The lift actuator of a transport robot ends in a fork. This part ties that fork to the frame. All sizes are from the axis of the fork's pin.

- Pin: 11.94 mm, lying across the robot.
- Fork: slot 24 mm wide, its floor 20 mm behind the axis, its tips 14 mm ahead.
- Frame: a mild steel box tube, 40 mm high with a 3 mm wall. Its rear face is 30 mm ahead of the axis, and its mid-height is level with the axis.
- Load: up to 6.8 kN, pulling to the rear. The fork swings by about 1.2° as the lift moves.
- It is indoors and seldom greased. One per robot, 40 robots a year.

A fork with a wide slot bends its pin if the lug is thin. I fill the slot: 22 mm thick, with 1 mm free on each side. That is thick for laser-cut plate with a true eye, so the lug is milled from a block of S235 and the 12 mm eye reamed. S235 also welds to the tube.

The pin bears with 6,800/(12 x 22) = 26 MPa. Beside the eye 20 x 22 = 440 mm² are left, which gives 15 MPa.

The body is 32 mm high, so its top and bottom edges meet the tube close to its upper and lower walls, and the 3 mm face between them is hardly bent. The nose ends 16 mm behind the axis, 4 mm short of the slot's floor, and its 15 mm corner radii keep it free as the fork swings. The flat end reaches the tube at 30 mm.

The model, in OpenSCAD:

```openscad
// Anchor lug.

$fn = 96;

PIN_D = 12;
ANCHOR_REACH = 30;
LUG_T = 22;
LUG_W = 32;
CORNER_R = 15;

eps = 0.01;

// Square at the anchor end, rounded at the corners around the pin.
module outline() {
    corner = LUG_W / 2 - CORNER_R;
    hull() {
        for (y = [-corner, corner])
            translate([-corner, y]) circle(r = CORNER_R);
        translate([0, -LUG_W / 2]) square([ANCHOR_REACH, LUG_W]);
    }
}

module anchor_lug() {
    difference() {
        linear_extrude(height = LUG_T) outline();
        translate([0, 0, -eps]) cylinder(d = PIN_D, h = LUG_T + 2 * eps);
    }
}

anchor_lug();
```
